- Closes the belly opening in a model submarine's tail, lets in water for the propeller, and shields the lower rudder blade.
- Datum: x forward from the stern's end; radii from the propeller shaft.
- Opening: x 107.5 to 175, 45° to each side of the keel. The tail's skin there grows from 41 to 46 mm radius.
- The tail offers four M3 threads, 35° to each side of the keel: at x 116 on faces at radius 38.0, and at x 156 on faces at 41.2.
- Rudder blade: turns ±35° about x 92, reaches from x 56 to 106, and ends 63 mm below the shaft. Shield it from ahead and below, no lower than 95 mm.
- At least 1,100 mm² of inlet. No child's finger may enter, and what gets in must pass 5.5 mm gaps at the stern.
- Knock: 20 N sideways at x 60, 75 mm below the shaft.
- Pool water; 20 a year.

Grille and shield are one piece of sintered nylon, since twenty a year don't pay for a mould and the fin's undercut costs nothing in print. The skin is 2 mm thick and stops 0.3 mm short of the opening all round.

The slots are 4 mm wide, under both the finger's and the stern's limit, and give about 1,280 mm² in plan. None is longer than 24 mm, so the 2 mm bars between them stay stiff. They step round four pads, 3.4 mm thick, which carry the screws.

The shield is a skeg that comes down ahead of the blade, then runs aft 1.5 mm under its tip, to 85 mm below the shaft. Its weakest place is where the arm turns aft, 9 to 10 mm deep and thinning from about 9 mm to an edge. There the knock has a lever of 48 mm: 960 N mm over roughly 65 mm³ is 15 MPa, which nylon bears. Under the skeg's root the skin thickens into a flat-topped beam, 5 to 6.5 mm deep at the keel, so that the thin grille needn't take the twist.

CAD program (FreeCAD, mm):

```python
"""Intake cover. A grille in the tail's belly, which carries the skeg."""

import math
import FreeCAD as App
import Part
from FreeCAD import Vector

WALL = 2
JOINT_X = 280
TAIL_ROWS = [(0, 22.5), (4, 24.6), (12, 27), (25, 30), (40, 32.7), (65, 36.3), (100, 40.4), (140, 44), (180, 46.7), (230, 49), (JOINT_X, 50)]  # x, radius
PRINT_PLAY = 0.3
SPOT_D = 7
M3_CLEAR = 3.4
INLET_W = 4  # narrower than the guard's gaps, so that no finger enters and what is drawn in passes out; the slots are short, so that their bars are stiff
COVER_INLETS = [(133, 148, (0, 6)), (124, 148, (12, 18, 24)), (150, 172, (0, 6, 12)), (163, 172, (18, 24))]
COVER_X, COVER_END, COVER_ANGLE, COVER_BEAM_L = 107.5, 175, 45, 15  # its edges lie at this angle from the keel
COVER_SCREW_ROWS, COVER_SCREW_ANGLE = [(116, 41.4), (156, 44.6)], 35  # x, radius of the seat
COVER_PAD_T = 3.4
LUG_W = 9
RUDDER_X = 92
LOWER_RUDDER_ROWS = [(32, 14, -36, 8), (63, 12.5, -32, 6.5)]  # the blade to be shielded: distance from the shaft, leading and trailing edge from RUDDER_X, thickness; the skeg's rows run likewise
SKEG_ROWS = [(36, 37, -59, 11), (68, 30, -62, 9), (85, -14, -64, 5)]  # fixed; it runs ahead of the lower blade and under it, and takes the knocks
TRAILING_T = 0.9
HEEL_GAP = 1.5
HEEL_R = 3
AXIS_Z = SKEG_ROWS[-1][0]
FLARE_X = 54
SADDLE_X = 246


def radial(x, angle, r):
    """A place r from the hull's middle and its outward direction, at an angle from the top."""
    a = math.radians(angle)
    outward = Vector(0, -math.sin(a), math.cos(a))
    return Vector(x, 0, 0) + outward * r, outward


def revolved(rows):
    """A solid about the shaft, through rows of x and radius. Its seam lies at the top, clear of the cover."""
    points = [Vector(x, 0, r) for x, r in rows]
    skin = Part.BSplineCurve()
    skin.interpolate(Points=points)
    ends = Part.makePolygon([points[-1], Vector(rows[-1][0], 0, 0), Vector(rows[0][0], 0, 0), points[0]])
    profile = Part.Face(Part.Wire([skin.toShape()] + ends.Edges))
    return profile.revolve(Vector(0, 0, 0), Vector(1, 0, 0), 360)


def tail_body():
    return revolved(TAIL_ROWS)


def each_side(value):
    return sorted({value, -value})


def slot(x0, x1, y):
    r, z = INLET_W / 2, -15
    a, b = x0 + r, x1 - r
    outline = Part.Wire([
        Part.LineSegment(Vector(a, y - r, z), Vector(b, y - r, z)).toShape(),
        Part.Arc(Vector(b, y - r, z), Vector(x1, y, z), Vector(b, y + r, z)).toShape(),
        Part.LineSegment(Vector(b, y + r, z), Vector(a, y + r, z)).toShape(),
        Part.Arc(Vector(a, y + r, z), Vector(x0, y, z), Vector(a, y - r, z)).toShape(),
    ])
    return Part.Face(outline).extrude(Vector(0, 0, -40))


def inlets(rows):
    return [slot(x0, x1, side) for x0, x1, ys in rows for y in ys for side in each_side(y)]


def cover_room(inset):
    """The wedge about the keel that the intake cover fills."""
    a = math.radians(COVER_ANGLE)
    apex = -inset / math.sin(a)
    x = COVER_X + inset
    tip = Vector(x, 0, apex)
    left, right = [Vector(x, side * 100 * math.sin(a), apex - 100 * math.cos(a)) for side in (-1, 1)]
    profile = Part.Face(Part.makePolygon([tip, left, right, tip]))
    return profile.extrude(Vector(COVER_END - COVER_X - 2 * inset, 0, 0))


COVER_SCREWS = [(x, 180 + a, r) for x, r in COVER_SCREW_ROWS for a in each_side(COVER_SCREW_ANGLE)]


def tail_room():
    """The tail's inside along the cover, 2 mm under the skin."""
    return revolved([(x, r - WALL) for x, r in TAIL_ROWS if FLARE_X < x < SADDLE_X])


def foil(span, lead, trail, thick, edge=TRAILING_T):
    """A symmetric four-digit section with a blunt trailing edge, span below the shaft."""
    half = lambda s: 5 * thick * (0.2969 * s ** 0.5 - 0.126 * s - 0.3516 * s ** 2 + 0.2843 * s ** 3 - 0.1036 * s ** 4) * (1 - s * edge / thick) + s * edge / 2
    steps = [(k / 8) ** 2 for k in range(9)]
    points = [Vector(RUDDER_X + lead + (trail - lead) * s, side * half(s), -span) for side, run in ((1, steps[::-1]), (-1, steps[1:])) for s in run]
    curve = Part.BSplineCurve()
    curve.interpolate(Points=points, Parameters=[float(k) for k in range(len(points))])
    return Part.Wire([curve.toShape(), Part.LineSegment(points[-1], points[0]).toShape()])


# pads under the screws
pads = [Part.makeCylinder(LUG_W / 2, COVER_PAD_T, *radial(x, a, r - COVER_PAD_T)) for x, a, r in COVER_SCREWS]
# beam under the skeg's root
beam = Part.makeBox(2 * COVER_BEAM_L, 60, 10, Vector(COVER_X - COVER_BEAM_L, -30, -SKEG_ROWS[0][0] - 10))
room = tail_room()
for solid in pads + [beam]:
    room = room.cut(solid)

skeg = Part.makeLoft([foil(*row) for row in SKEG_ROWS], True, False, False, 8)
# room for the lower blade
blade_room = Part.makeBox(COVER_X, 20, AXIS_Z, Vector(PRINT_PLAY, -10, -LOWER_RUDDER_ROWS[-1][0] - HEEL_GAP))
blade_room = blade_room.makeFillet(HEEL_R, [e for e in blade_room.Edges if e.BoundBox.YLength > 19])
skeg = skeg.cut(blade_room)

cover = tail_body().common(cover_room(PRINT_PLAY))
cover = cover.cut(room)
for inlet in inlets(COVER_INLETS):
    cover = cover.cut(inlet)
cover = cover.fuse(skeg).removeSplitter()
for x, a, r in COVER_SCREWS:
    cover = cover.cut(Part.makeCylinder(SPOT_D / 2, 3, *radial(x, a, r)))
    cover = cover.cut(Part.makeCylinder(M3_CLEAR / 2, COVER_PAD_T, *radial(x, a, r - COVER_PAD_T)))

result = cover.removeSplitter()
Part.show(result)
```
